Each of a bomb disposal robot's two climbing arms needs an endless track that grips stair edges, mud and gravel, 120 a year in all. It runs round a driven wheel of 84.9 mm radius with 51 tooth gaps and a tip wheel of 49.3 mm with 30, their axes 255.7 mm apart and adjustable by 8 mm either way; the gaps are round, of 3.3 mm radius, at a pitch of 10.65 mm measured 1.5 mm outside the rim, and both wheels are 30 mm wide with a groove 9 mm wide and 4.5 mm deep round the middle. Side plates stand 35 mm apart, and the driven wheel can give 30 N m.

The peak pull is 30 N m / 0.0864 m = 347 N. Rubber alone would stretch and jump teeth, so the belt is moulded over two endless aramid bands, each good for 4 kN. They lie in the middle of a 3 mm belt, 1.5 mm outside the rims, where the wheels' pitch is measured. With 89 teeth the loop fits the given axes.

The belt is 32 mm wide, which leaves 1.5 mm to each side plate. A rib 8 mm wide and 4 mm high runs in the wheels' grooves and keeps the track on when it is pushed sideways.

Outside stand 30 cleats, 7 mm high, tapering from 12.4 mm at the belt to 8 mm, with bevelled ends. Natural rubber suits the tearing edges of steps. The mould parts on the belt's middle plane: the rib is highest there and nothing grows toward the edges, so both halves draw off sideways.

CAD program (build123d, mm):

```python
"""Flipper track."""

import math
from build123d import *

BELT, CLEAT_HIGH, CLEAT_ROOT, CLEAT_TOP, CLEAT_BEVEL, CLEAT_NOTCH = 3, 7, 13, 8, 4, (20, 1.5)
CORD = 0.6  # the tension cord in the middle of each belt
WHEEL_R, WHEEL_TEETH, FLIPPER_WHEEL_TEETH, TIP_WHEEL_TEETH = 90, 54, 51, 30
TOOTH_PITCH = 2 * math.pi * (WHEEL_R + BELT / 2) / WHEEL_TEETH  # along the cord
FLIPPER_WHEEL_R, TIP_WHEEL_R = (round(teeth * TOOTH_PITCH / (2 * math.pi) - BELT / 2, 2) for teeth in (FLIPPER_WHEEL_TEETH, TIP_WHEEL_TEETH))
TOOTH_R, TOOTH_HIGH = 3, 2.8
RIB_WIDE, RIB_HIGH = 8, 4  # guide rib inside each track
TRACK_WIDE = 72
FLIPPER_WIDE = 30
FLIPPER_LENGTH = 255.7
ROLLER_LANE = 13.6
X = Vector(1, 0, 0)
Y = Vector(0, 1, 0)
Z = Vector(0, 0, 1)
ADD, CUT = Mode.ADD, Mode.SUBTRACT
SIDES = (1, -1)


def polar(r, angle):
    return r * math.cos(math.radians(angle)), r * math.sin(math.radians(angle))


def outline(*corners):
    """A face through corners (x, y), or (x, y, radius) where they are rounded."""
    face = Face(Wire.make_polygon([(*c[:2], 0) for c in corners]))
    for x, y, r in (c for c in corners if len(c) == 3 and c[2]):
        face = face.fillet_2d(r, [face.vertices().sort_by_distance((x, y, 0))[0]])
    return face if face.normal_at().Z > 0 else -face


def prism(face, start, end, axis="z", mode=ADD):
    """Extrudes a face drawn in (x, y), in (x, z) for axis y, or in (y, z) for axis x."""
    plane, way = {"x": (Plane.YZ, X), "y": (Plane.XZ, Y), "z": (Plane.XY, Z)}[axis]
    extrude(Pos(way * start) * (plane * face), end - start, dir=way, mode=mode)


def belt_loop(r0, r1, span):
    """The face inside a belt round a wheel at the origin and one at x = span."""
    lean = math.degrees(math.acos((r0 - r1) / span))
    a, b = [Vector(polar(r0, s * lean)) for s in SIDES], [Vector(polar(r1, s * lean)) + X * span for s in SIDES]
    return Face(Wire([Edge.make_three_point_arc(a[0], (-r0, 0), a[1]), Edge.make_line(a[1], b[1]),
                      Edge.make_three_point_arc(b[1], (span + r1, 0), b[0]), Edge.make_line(b[0], a[0])]))


def belt_stations(r0, r1, span, pitch):
    """Even places along the cord of that belt, x pointing outward from its inner face. The first lies on -x."""
    r0, r1 = r0 + BELT / 2, r1 + BELT / 2
    lean, straight = math.acos((r0 - r1) / span), math.sqrt(span ** 2 - (r0 - r1) ** 2)
    wrap = r0 * (math.pi - lean)
    length = 2 * (wrap + straight + r1 * lean)
    count, stations = round(length / pitch), []
    for k in range(count):
        run, side = (k * length / count, 1) if 2 * k <= count else (length - k * length / count, -1)
        if run <= wrap + straight:
            angle = math.degrees(math.pi - min(run, wrap) / r0)
            at = Vector(polar(r0 - BELT / 2, angle)) + polar(max(run - wrap, 0), angle - 90)
        else:
            angle = math.degrees(lean - (run - wrap - straight) / r1)
            at = Vector(polar(r1 - BELT / 2, angle)) + X * span
        stations.append(Location((at.X, side * at.Y), side * angle))
    return stations


FLIPPER_BELT = (FLIPPER_WHEEL_R, TIP_WHEEL_R, FLIPPER_LENGTH, FLIPPER_WIDE + 2)


def make_cord(r0, r1, span, wide):
    """An endless band of aramid cord."""
    inner, outer = (BELT - CORD) / 2, (BELT + CORD) / 2
    with BuildPart() as cord:
        with BuildSketch() as band:
            add(belt_loop(r0 + outer, r1 + outer, span))
            add(belt_loop(r0 + inner, r1 + inner, span), mode=CUT)
        prism(band.sketch, RIB_WIDE / 2 - 1, wide / 2)
    return cord.part


def both_cords(*belt):
    return [Rot(turn, 0, 0) * make_cord(*belt) for turn in (0, 180)]


def make_cleat(wide):
    """Bevelled at both ends. Only a cleat as wide as TRACK_WIDE dips in the middle; this track's are narrower and straight."""
    root, top, half, (notch, deep) = BELT - 1, BELT + CLEAT_HIGH, wide / 2, CLEAT_NOTCH
    side = [(root, half), (top - CLEAT_BEVEL, half), (top, half - CLEAT_BEVEL)] + [(top, notch / 2), (top - deep, notch / 2 - 2 * deep)] * (wide == TRACK_WIDE)
    with BuildPart() as cleat:
        prism(outline((root, -CLEAT_ROOT / 2), (top, -CLEAT_TOP / 2), (top, CLEAT_TOP / 2), (root, CLEAT_ROOT / 2)), -half, half)
        prism(outline(*side, *[(x, -z) for x, z in side[::-1]]), -CLEAT_ROOT, CLEAT_ROOT, "y", Mode.INTERSECT)
    return cleat.part


def make_track(r0, r1, span, wide, lanes=()):
    """An endless rubber track, moulded over its cord: cross cleats outside; drive teeth and a guide rib inside. Lanes would be cut free of teeth; this track has none."""
    tooth = Face(Wire([Edge.make_three_point_arc((TOOTH_R - TOOTH_HIGH, TOOTH_R), (-TOOTH_HIGH, 0), (TOOTH_R - TOOTH_HIGH, -TOOTH_R)),
                       Edge.make_line((TOOTH_R - TOOTH_HIGH, -TOOTH_R), (TOOTH_R - TOOTH_HIGH, TOOTH_R))]))
    cords, cleat = both_cords(r0, r1, span, wide), make_cleat(wide)
    with BuildPart() as track:
        with BuildSketch():
            add(belt_loop(r0 + BELT, r1 + BELT, span))
            add(belt_loop(r0, r1, span), mode=CUT)
            add([at * tooth for at in belt_stations(r0, r1, span, TOOTH_PITCH)])
        extrude(amount=wide / 2, both=True)
        add([at * cleat for at in belt_stations(r0, r1, span, 3 * TOOTH_PITCH)])
        for z in lanes:
            prism(belt_loop(r0, r1, span), z - ROLLER_LANE / 2, z + ROLLER_LANE / 2, mode=CUT)
        with BuildSketch() as rib:
            add(belt_loop(r0 + 1, r1 + 1, span))
            add(belt_loop(r0 - RIB_HIGH, r1 - RIB_HIGH, span), mode=CUT)
        prism(rib.sketch, -RIB_WIDE / 2, RIB_WIDE / 2)
        add(cords, mode=CUT)
    return track.part


result = make_track(*FLIPPER_BELT)
```
